In a scrap grapple, each tine swings on a 39.9 mm pin between two upright steel plates. This part supports the pin at one plate and keeps it from turning or sliding out. The grapple's hanging pin uses it too.

- Plate: 12 mm thick, with a 56.4 mm hole.
- Inside the plate, the flange of a turning bush runs only 1 mm from its face, so nothing may stand out there.
- The pin has a 10.5 mm cross hole, 19 mm outside the plate's outer face. It ends 47 mm outside that face.
- Load: 54 kN across the pin when a tine is forced against a fixed object.
- The opposite support must line up with this one without boring after assembly.
- The pin must come out with hand tools, outdoors, after years of rust.
- Five go into each grapple, 750 a year.

The plate alone would carry 54 kN on 40 x 12 mm, 113 MPa, and a rocking pin would soon wear the hole oval. A boss 45 mm long brings that down to 30 MPa.

I turn it from S355 bar, which welds well to the plate. A 56 mm spigot, 12 mm long, fills the hole and ends flush inside, so the bush flange keeps its 1 mm. The 65 mm shoulder bears on the outer face and takes the weld.

The bore is 40.2 mm. Both bosses are welded in on one ground mandrel, which lines them up, so they need no later boring.

A 10.5 mm cross hole, 19 mm from the shoulder, takes an M10 bolt through boss and pin. Its 16 mm head leaves 11 mm to the plate for the weld, and nearly 9 mm of steel stays between hole and end. With that bolt out, the pin can be driven free.

The part in build123d (millimetres):

```python
"""Hinge lock boss."""

from build123d import *

BOSS_PLAY = 0.2  # on the bore: each pair of bosses is welded on a ground mandrel, which holds it in line to this
LEAD = 1
HINGE_PIN_D = 40
M10_HOLE = 10.5
CHEEK_T = 12
HINGE_BOSS_D = 65
HINGE_SPIGOT_D = 56
HINGE_BOSS_LENGTH = 33
HINGE_BOLT_Z = 19


def lathe_section(*points):
    """Half section (diameter, z) of a round piece."""
    with BuildSketch(Plane.XZ) as section:
        Polygon(*[(d / 2, z) for d, z in points], align=None)
    return section.sketch


def led_bore(d, bottom, top, lead=LEAD):
    """Section points of a through bore with a lead-in at each end, from the top down."""
    return [(d + 2 * lead, top), (d, top - lead), (d, bottom + lead), (d + 2 * lead, bottom)]


def drilling(start, end, d):
    """A straight hole from one point to another."""
    way = Vector(end) - Vector(start)
    return Solid.make_cylinder(d / 2, way.length, Plane(origin=start, z_dir=way))


def cut(*tools):
    for tool in tools:
        add(tool, mode=Mode.SUBTRACT)


def boss_section(bore, spigot_d, spigot, d, length):
    """A boss whose shoulder lies on z = 0, with its spigot below."""
    outside = [(spigot_d - 2 * LEAD, -spigot), (spigot_d, LEAD - spigot), (spigot_d, 0), (d, 0), (d, length - LEAD), (d - 2 * LEAD, length)]
    return outside, led_bore(bore + BOSS_PLAY, -spigot, length)


HINGE_BOSS = (HINGE_PIN_D, HINGE_SPIGOT_D, CHEEK_T, HINGE_BOSS_D, HINGE_BOSS_LENGTH)


def boss(sizes, *holes):
    outside, bore = boss_section(*sizes)
    with BuildPart() as piece:
        revolve(lathe_section(*outside, *bore), Axis.Z)
        cut(*holes)
    return piece.part


def cross_hole(z, d, reach=HINGE_BOSS_D):
    return drilling((0, -reach, z), (0, reach, z), d)


result = boss(HINGE_BOSS, cross_hole(HINGE_BOLT_Z, M10_HOLE))
```
